This is the base of a wearable toy hand's palm, open toward the palm side, with the wearer's hand lying in its rear. Measure from the middle finger's neck at the front wall, on the floor. The outer necks lie 46 mm to each side and 5 mm back, splayed 5.5 degrees; all are 13.2 mm wide, start 7 mm up and are grooved 1.7 mm for the wall. Behind each, a slide 4.8 mm wide travels 25 mm against a coil spring. Three pull straps, each hooked to a finger ring at its rear, pass above, their undersides 25.6 mm up, at -38.4, -11.8 and +15 mm across. A fourth, the thumb's, has a runner 5.5 mm wide at the same height, splayed like the right finger; its middle lies 53.5 mm to the right and 48 mm back. It moves 12 mm forward and 7.5 mm back, where the frame stops it. A hand rest presses three 2.5 mm pegs into the floor: two 126.5 mm back, 27 mm to each side, and one 154.5 mm back in the middle. A cover closes the palm from 11 mm up; thumb mounts key into both flanks. A hand grip slides along both sides, 52.3 mm from the centre, and locks by four catch teeth a side at 2 mm pitch; it transmits 150 N. 50,000 a year are needed, for indoor use.

The frame holds everything in line, so I make it one ABS injection moulding: a tray with 1.5 mm walls, parted at its rim. At the waist, 80 to 113 mm back, the sides are 3 to 3.8 mm thick, so some sink must be expected there. The necks drop into notches that open upward, and the core forms every guide, rib and boss inside without side cores. The plates that carry the thumb mounts stand out at floor level, so the parting steps down to them and the upper half of the mould forms the wall's outer face above. If that face leaned outward toward the rim, as the walls do elsewhere, it would be an undercut of 0.12 mm over its 11 mm. So above the plates it leans inward by 0.6 degrees. That leaves the wall 1.3 mm thick at the rim, and 1.0 mm at its bend near the rear end of each plate.

Each slide runs in a 5.2 mm gap between guides 7 mm high, with a pocket for its return spring and two screw bosses for the finger's feet. The straps rest on tall ribs between flanks with bevelled tops, so they stay in place before the cover goes on. Seven bosses take the cover's screws. Two slots in each flank take the thumb mounts' keys.

The grip's rails stand outside the walls, 3 mm thick. Their teeth run vertically, in the line of draw. At 75 N a side, four teeth see 75 / (4 x 0.95 x 3) = 6.6 MPa in shear. Pushed halfway up their 1 mm height, they also see (75 / 4) x 0.5 / (3 x 0.95² / 6) = 21 MPa in bending, about half of ABS's 40 MPa. Stops below the rails end the grip's travel.

The model, in CadQuery:

```python
"""Frame. X runs across the palm, Y toward the fingertips, Z up from the floor.

The middle finger's neck meets the front wall's outer face at (0, 216.5, 0).
A finger's own sizes count from its base hinge, 47.5 mm ahead of that face and 13 mm up.
"""

import math
import cadquery as cq

DRAFT = 0.6
PALM_WALL = 1.5  # frame and cover
PLAY, SNUG = 0.2, 0.05  # clearances of what runs, and of what is only trapped
PEG = 2.5
CRUSH_RIBS, CRUSH, CRUSH_ANGLE = 4, 0.2, 9  # ribs in a socket: how many, their interference across the peg, half the angle of a rib's foot
SCREW_LENGTH = 9.5
PILOT = 1.7
SCREW_BOSS = 4.4
KNUCKLE_PITCH, KNUCKLE_Y, KNUCKLE_SETBACK, SPLAY = 48, 237.5, 5, 5.5
HINGE_Z = 13
KNUCKLE_LENGTH = 26.5
LINK_W = 4.8
NECK_W = 13.2
NECK_Z = (-6, 11)
NECK_SEAT, NECK_END = -47.5, -51.6  # outer face of the palm's wall; rear face of the flange
FOOT_Z = (-4, -2)
FOOT_SCREW = (9.4, -64.6)
RIM_Z, STEP_Z, COVER_Z = 11, 15, 31
PALM_FRONT = [(0, 216), (15.2, 215.3), (17.3, 218), (29.9, 215.6), (30.2, 212.5), (58.6, 206.5)]
PALM_HORN, PALM_CORNER = [(59.6, 208.3), (61.7, 207.2)], (64.5, 203)
COVER_REAR = [(56.5, 147.7), (58.6, 136.5), (51.2, 131.6), (51.2, 127.4), (54, 115.2), (50.5, 103.2), (0, 103.2)]
FRAME_WAIST = [(56.4, 147), (60.3, 136), (58.9, 134.4), (52.9, 131), (52.9, 127.4), (55.8, 114.5), (52.6, 102)]
BAY_HALF, BAY_REAR, BAY_CORNER, WRIST_HALF = 48.5, 21.5, (4.5, 2), 42.5  # where the wearer's hand lies
WRIST_EASE = (3, 0.6)  # the floor's edge falls away under the wrist: length, depth
BAY_RIB_X, BAY_RIB_HIGH = 41, 1.2
EDGE_BREAK = 0.7
SEAT_HALF = 8.8
FRONT_SCREWS = [((22, 211), (23.2, 216.4)), ((59, 202), (61.6, 205))]  # each with the place where its boss is tied to the wall
REAR_SCREWS = [((48, 112.3), (52.2, 111.1)), ((0, 106.5), (0, 103.6))]
FRONT_BOSS_Z = 21
REAR_BOSS_Z = RIM_Z
RIB, LEAD_IN = 1.6, 0.7
STAND_Y, STAND_SHORT, STAND_BRIDGE, STAND_FRONT = (154, 163), (145, 148.5), 159, (174, 186)  # y of a strap's flanks, of the one beside the left spring, of the bridge between them, and of the rib under its nose
REST_FRONT = 102.6
REST_PEGS = [(-27, 90), (27, 90), (0, 62)]
SLIDE_BODY = 22
SLIDE_PEG_Y = -58.8
ROD_Z, ROD_D, GUIDE_HIGH, GUIDE_T, SEAT_RAMP = 3.4, 3.2, 7, 1.3, (4, 6)  # the ramp over a spring's seat: run, rise
FINGER_SPRING = dict(wire=0.45, outer=4.8, active_coils=36, free_length=54.5, fitted_length=51, ends="closed")  # 0.5 N at rest, 4 N at full pull; free, it is no longer than its rod
STRAP_W = 7.8
STRAP_T = 3.6
STRAP_Z = 27.4
STRAPS = [(-38.4, 123.5, 16.5), (-11.8, 129.8, 14.2), (15, 129.8, 14.2)]  # x and y of the ring's bar, and how far ahead the crest lies
THUMB_STRAP_AT = (40.9, 113.8)
THUMB_STRAP_LENGTH = 44.5
THUMB_PULL = 7.5
RUNNER_X, RUNNER_Y, RUNNER_GUIDE = (4.5, 10), (39.5, 72), (58, 75.4)  # the thumb strap steps aside into a runner; y of the flank that guides it
MOUNT_AT = (67.5, 170)
MOUNT_TURN = 8
MOUNT_INNER = -7.3
MOUNT_PLAN = [(MOUNT_INNER, 26), (15.5, 25.6), (17, 23.6), (15.7, 16.7), (11.3, -15), (10.3, -19.4), (7, -20.4), (5.6, -27.6), (-4.6, -27.8), (MOUNT_INNER, -23.4)]
KEY_Y = 20
KEY_WEB = 2.2
RAIL_Z, RAIL_OUT, RAIL_Y, RAIL_GROOVE = 8, 52.3, (26, 102.5), (49, 51.2, 0.6)
TOOTH_PITCH, TOOTH_HIGH, TOOTH_W, TOOTH_LEAN = 2, 1, 0.95, 0.33  # the flanks lean square to the line from the catch's pivot, so that no load lifts it
GRIP_TRAVEL, STOP_NOTCH = (-10, 16), (6, 50.6)  # the rear stop enters a notch in the lower jaw: length, outer x
BRACKET_Y = (33.3, 71.4)
BRACKET_Z = (4.5, 15)
SIDE = cq.Plane.YZ()
PLAN = cq.Plane.XY()


def slope(angle):
    return math.tan(math.radians(angle))


def box(u0, u1, v0, v1):
    return [(u0, v0), (u1, v0), (u1, v1), (u0, v1)]


def flipped(points):
    return [(-x, y) for x, y in points]


def both(half):
    """A whole outline from its right half."""
    return half + flipped([p for p in half[::-1] if p[0]])


def grown(points, by):
    """The outline with every side moved outward."""
    corners = [cq.Vector(x, y, 0) for x, y in points]
    turn = math.copysign(1, sum(a.cross(b).z for a, b in zip(corners, corners[1:] + corners[:1])))
    out = []
    for k, corner in enumerate(corners):
        into, onward = (corner - corners[k - 1]).normalized(), (corners[(k + 1) % len(corners)] - corner).normalized()
        step = turn * by / (1 + into.dot(onward))
        out.append((corner.x + (into.y + onward.y) * step, corner.y - (into.x + onward.x) * step))
    return out


def outline(plane, points, height):
    return cq.Wire.makePolygon([plane.toWorldCoords((u, v, height)) for u, v in points], close=True)


def pad(plane, points, start, end, draft=DRAFT):
    """An outline drawn out along the plane's normal. It narrows from start to end, or widens with a negative draft."""
    far = grown(points, -abs(end - start) * slope(draft))
    return cq.Workplane(obj=cq.Solid.makeLoft([outline(plane, points, start), outline(plane, far, end)], True))


def post(at, d, start, end, draft=DRAFT):
    """A round boss, peg or hole, drafted like a pad."""
    high = abs(end - start)
    return cq.Workplane(obj=cq.Solid.makeCone(d / 2, d / 2 - high * slope(draft), high, cq.Vector(at[0], at[1], start), cq.Vector(0, 0, end - start)))


def rib(plane, a, b, thickness, start, end):
    """A drafted wall from a to b."""
    a, b = cq.Vector(a[0], a[1], 0), cq.Vector(b[0], b[1], 0)
    aside = (b - a).normalized().cross(cq.Vector(0, 0, thickness / 2))
    return pad(plane, [(p.x, p.y) for p in (a - aside, b - aside, b + aside, a + aside)], start, end, 0.5)


def prism(points, start, end):
    """An outline on the floor, drawn straight up or down."""
    return cq.Workplane("XY", origin=(0, 0, start)).polyline(points).close().extrude(end - start)


def socket(at, mouth, floor):
    """A clear hole with thin ribs, which the peg crushes."""
    pitch, clear = 360 / CRUSH_RIBS, (PEG + PLAY) / 2
    steps = ((-CRUSH_ANGLE, clear), (0, (PEG - CRUSH) / 2), (CRUSH_ANGLE, clear), (pitch / 2, clear + SNUG))
    corners = [(math.radians(k * pitch + angle), r) for k in range(CRUSH_RIBS) for angle, r in steps]
    return prism([(at[0] + r * math.cos(t), at[1] + r * math.sin(t)) for t, r in corners], mouth, floor)


def plan_at(x, y, turn, ahead=0.0):
    """The hand's floor, with the x and y of a finger, strap or mount."""
    t = math.radians(turn)
    return cq.Plane.XY((x - ahead * math.sin(t), y + ahead * math.cos(t), 0)).rotated((0, 0, turn))


FINGERS = [plan_at(side * KNUCKLE_PITCH, KNUCKLE_Y - abs(side) * KNUCKLE_SETBACK, -side * SPLAY, KNUCKLE_LENGTH) for side in (-1, 0, 1)]
THUMB_STRAP = plan_at(*THUMB_STRAP_AT, -SPLAY)
MOUNT = plan_at(*MOUNT_AT, -MOUNT_TURN)
STRAP_LOW = STRAP_Z - STRAP_T / 2
SLIDE_REAR = NECK_END - 0.02 - SLIDE_BODY
SPRING_SEAT = SLIDE_REAR - FINGER_SPRING["fitted_length"]


def on_floor(place, points):
    return [place.toWorldCoords(p).toTuple()[:2] for p in points]


def palm_screws():
    """Each cover screw with the tie of its boss and that boss's height."""
    return [((side * at[0], at[1]), (side * tie[0], tie[1]), z) for screws, z in ((FRONT_SCREWS, FRONT_BOSS_Z), (REAR_SCREWS, REAR_BOSS_Z))
            for at, tie in screws for side in ((-1, 1) if at[0] else (1,))]


def frame_body(inset):
    """The tray's skin, or with an inset the rooms of the palm and of the wearer's hand."""
    back = inset - PALM_WALL
    corner = [(BAY_HALF, BAY_REAR + BAY_CORNER[1]), (BAY_HALF - BAY_CORNER[0], BAY_REAR)]
    if inset:
        palm = grown(both([*PALM_FRONT, PALM_CORNER, *COVER_REAR]), -inset)
        bay = grown(both([(BAY_HALF, COVER_REAR[-1][1] + PALM_WALL), *corner]), -inset)
        tray = pad(PLAN, palm, RIM_Z + 1, back).union(pad(PLAN, bay, RIM_Z + 1, back))
    else:
        edge = both([*PALM_FRONT, *PALM_HORN, PALM_CORNER, *FRAME_WAIST, (BAY_HALF, FRAME_WAIST[-1][1] - 0.6), *corner])
        lean = (RIM_Z - back) * slope(DRAFT)
        levels = ((RIM_Z, 0), (back + EDGE_BREAK, -lean), (back, -lean - EDGE_BREAK))
        tray = cq.Workplane(obj=cq.Solid.makeLoft([outline(PLAN, grown(edge, by), z) for z, by in levels], True))
    for finger in FINGERS:
        seat = box(inset - SEAT_HALF, SEAT_HALF - inset, NECK_SEAT - 9, NECK_SEAT - inset)
        tray = tray.union(pad(finger, seat, RIM_Z + bool(inset), back + 0.2 * (not inset)))
    return tray


def key_slots(play):
    """Where the mounts' keys pass the palm's wall"""
    return [hand(on_floor(MOUNT, box(MOUNT_INNER - 3.5, MOUNT_INNER + 1, y - KEY_WEB / 2 - play, y + KEY_WEB / 2 + play))) for hand in (list, flipped) for y in (-KEY_Y, KEY_Y)]


def frame_notches():
    """The rails' grooves; and notches for the wrist, the mounts' keys and the knuckles' necks"""
    neck = box(-NECK_W / 2 - SNUG, NECK_W / 2 + SNUG, NECK_SEAT - PALM_WALL - 1, NECK_SEAT + 1)
    run, fall = WRIST_EASE
    groove = box(*RAIL_GROOVE[:2], RAIL_Y[0] + 1.4, RAIL_Y[1] - 2)
    return [*[pad(PLAN, hand(groove), RIM_Z + 1, RIM_Z - RAIL_GROOVE[2]) for hand in (list, flipped)],
            pad(PLAN, box(-WRIST_HALF, WRIST_HALF, BAY_REAR - 2, BAY_REAR + 5), RIM_Z + 1, 0, 3),
            pad(SIDE, [(BAY_REAR - run, -2 * fall), (BAY_REAR + run, 0), (BAY_REAR + run, 1), (BAY_REAR - run, 1)], 1 - WRIST_HALF, WRIST_HALF - 1, 0),
            *[pad(PLAN, key, RIM_Z + 1, 0) for key in key_slots(PLAY)],
            *[pad(finger, neck, HINGE_Z + NECK_Z[0] - SNUG, RIM_Z + 1, -DRAFT) for finger in FINGERS]]


def flank(plane, face, way, y0, y1, top):
    """A tall wall that guides a strap. Its face lies at x = face and it stands toward way; its top leads the strap in."""
    lean, back = (top + 0.5) * slope(0.5), face + way * (RIB - 0.3)
    side = [(face - way * lean, -0.5), (face, top - LEAD_IN), (face + way * LEAD_IN, top), (back, top), (back + way * lean, -0.5)]
    upright = cq.Plane(plane.toWorldCoords((0, y0)), plane.xDir, plane.yDir * -1)
    wall = cq.Workplane(upright).polyline(side).close().extrude(y0 - y1)
    return wall.intersect(pad(plane, box(face - 3, face + 3, y0, y1), -0.5, top, 0.5))


def strap_stands():
    """Each strap lies in the frame on its own bridge and rib, between flanks, before the cover goes on"""
    half, bed, top = STRAP_W / 2 + PLAY, STRAP_LOW - 0.1, STRAP_Z + 1.4
    strap, (inner, outer), rail = THUMB_STRAP, RUNNER_X, RUNNER_X[1] - 2.4
    stop, (y0, y1) = RUNNER_Y[0] - THUMB_PULL, RUNNER_GUIDE
    stands = cq.Workplane()
    for k, (x, _, _) in enumerate(STRAPS):
        arm = math.copysign(1, FINGERS[k].toWorldCoords((0, SLIDE_PEG_Y)).x - x)
        for side in (-1, 1):
            stands = stands.union(flank(PLAN, x + side * half, side, *(STAND_SHORT if (k, side) == (0, -1) else STAND_Y), top))
        stands = stands.union(rib(PLAN, (x - half - 0.5 if k else x, STAND_BRIDGE), (x + half + 0.5, STAND_BRIDGE), RIB, -0.5, bed))
        stands = stands.union(rib(PLAN, *[(x - arm * (half - 1.2), y) for y in STAND_FRONT], RIB + 0.1, -0.5, bed))
    stands = (
        stands.union(rib(strap, (rail, stop - 2), (rail, y1 - 1), RIB + 0.1, -0.5, bed))
        .union(pad(strap, box(half - 0.2, rail + 1.2, stop - 2.6, stop + 0.25), -0.5, STRAP_Z, 0.5))  # the end of the pull
        .union(flank(strap, inner - PLAY, -1, y0, y1, top))
        .union(flank(strap, outer + PLAY, 1, y1 - 3.2, y1, top))
    )
    for y, x0, x1 in ((THUMB_STRAP_LENGTH - 2, 0.6, rail), (y0 + 4, inner - 1, rail), (y1 - 1.6, inner - 1, outer + 1)):
        stands = stands.union(rib(strap, (x0, y), (x1, y), RIB, -0.5, bed))
    return stands


def slide_channel():
    """On the floor, with a finger's x and y: the slide's guide, its spring's seat, and the bosses of the knuckle's feet"""
    gap, (run, rise), top = LINK_W / 2 + PLAY, SEAT_RAMP, HINGE_Z + FOOT_Z[0]
    guide, (x, y) = gap + GUIDE_T, FOOT_SCREW
    ramp = [(SPRING_SEAT + 1, GUIDE_HIGH + 0.1), (SPRING_SEAT, GUIDE_HIGH + 0.1), (SPRING_SEAT - run, GUIDE_HIGH + rise), (SPRING_SEAT + 1, GUIDE_HIGH + rise)]
    channel = (
        pad(PLAN, box(-guide, guide, SPRING_SEAT - 1, NECK_END - 3), -0.5, GUIDE_HIGH)
        .union(pad(PLAN, box(-guide + 0.1, guide - 0.1, SPRING_SEAT - run - 1, SPRING_SEAT + 0.1), -0.5, GUIDE_HIGH + rise - 1))
        .cut(pad(SIDE, ramp, -guide, guide, 0))  # it draws the spring in as the finger is lowered
        .cut(pad(PLAN, box(-gap, gap, SPRING_SEAT, NECK_END), 0, COVER_Z, -0.5))
        .cut(pad(PLAN, box(-ROD_D / 2 - 0.15, ROD_D / 2 + 0.15, SPRING_SEAT - run - 2, SPRING_SEAT + 1), ROD_Z - ROD_D / 2 - 0.15, STEP_Z, -DRAFT))
    )
    for side in (-1, 1):
        channel = (
            channel.union(post((side * x, y), SCREW_BOSS + 0.4, top, -0.5, -0.5))
            .union(rib(PLAN, (side * x, y), (side * (guide - 0.6), y), RIB, -0.5, GUIDE_HIGH - 0.5))
            .cut(post((side * x, y), PILOT - SNUG, 0.3, top, -0.5))
        )
    return channel


def cover_bosses():
    """For the cover's screws, each tied to the frame's wall"""
    bosses = cq.Workplane()
    for at, tie, z in palm_screws():
        bosses = bosses.union(post(at, SCREW_BOSS, z, -0.5, -0.5))
        bosses = bosses.union(rib(PLAN, at, tie, SCREW_BOSS - 0.8, -0.5, RIM_Z - 0.6))
    return bosses


def wall_trim(hand, wing):
    """Above a mount's plate the upper half of the mould forms the wall's outer face, so it leans inward from the floor to the rim"""
    wall = grown([PALM_CORNER, *FRAME_WAIST[:2], MOUNT_AT], (RIM_Z + PALM_WALL) * slope(DRAFT))
    return pad(PLAN, hand(wall), 0, RIM_Z + 1, -DRAFT).intersect(pad(PLAN, hand(wing), 0, RIM_Z + 1, -DRAFT))


rail_teeth = [RAIL_Y[0] + 0.5 + k * TOOTH_PITCH for k in range(int((RAIL_Y[1] - RAIL_Y[0]) / TOOTH_PITCH))]
tooth = [(0, -TOOTH_W / 2), (TOOTH_HIGH, TOOTH_LEAN - TOOTH_W / 2), (TOOTH_HIGH, TOOTH_LEAN + TOOTH_W / 2), (0, TOOTH_W / 2)]
toothed = [(RAIL_OUT + u, y + v) for y in rail_teeth for u, v in tooth]
rail = [(BAY_HALF - 1, toothed[0][1]), *toothed, (RAIL_OUT, RAIL_Y[1]), (BAY_HALF - 1, RAIL_Y[1])]
wing = on_floor(MOUNT, [(MOUNT_INNER - 2, MOUNT_PLAN[0][1]), *MOUNT_PLAN[1:-1], (MOUNT_INNER - 2, MOUNT_PLAN[-2][1])])
rear_stop, front_stop = BRACKET_Y[0] + STOP_NOTCH[0] + GRIP_TRAVEL[0], BRACKET_Y[1] + GRIP_TRAVEL[1]
stops = [(STOP_NOTCH[1] - PLAY, rear_stop - 2, rear_stop), (RAIL_OUT - 0.6, front_stop, front_stop + 2)]
channel = slide_channel().val()

frame = frame_body(0)
for hand in (list, flipped):
    frame = (
        frame.cut(wall_trim(hand, wing))
        .union(pad(PLAN, hand(wing), 0, -PALM_WALL + 0.2))
        .union(prism(hand(rail), RIM_Z, RAIL_Z))
    )
    for x, y0, y1 in stops:  # the grip's end stops, under the rails
        frame = frame.union(pad(PLAN, hand(box(BAY_HALF - 1, x, y0, y1)), RAIL_Z + 0.5, BRACKET_Z[0]))
frame = frame.cut(frame_body(PALM_WALL))
for notch in frame_notches():
    frame = frame.cut(notch)
for side in (-1, 1):
    frame = frame.union(rib(PLAN, (side * BAY_RIB_X, RAIL_Y[0] + 2), (side * BAY_RIB_X, REST_FRONT), RIB, -0.5, BAY_RIB_HIGH))
for finger in FINGERS:
    frame = frame.union(cq.Workplane(obj=channel.moved(finger.location)))
frame = frame.union(strap_stands()).union(cover_bosses())
for at, _, z in palm_screws():
    frame = frame.cut(post(at, PILOT - SNUG, z - SCREW_LENGTH, z, -0.5))
for at in REST_PEGS:
    frame = frame.cut(socket(at, 0, -PALM_WALL))

result = frame
```
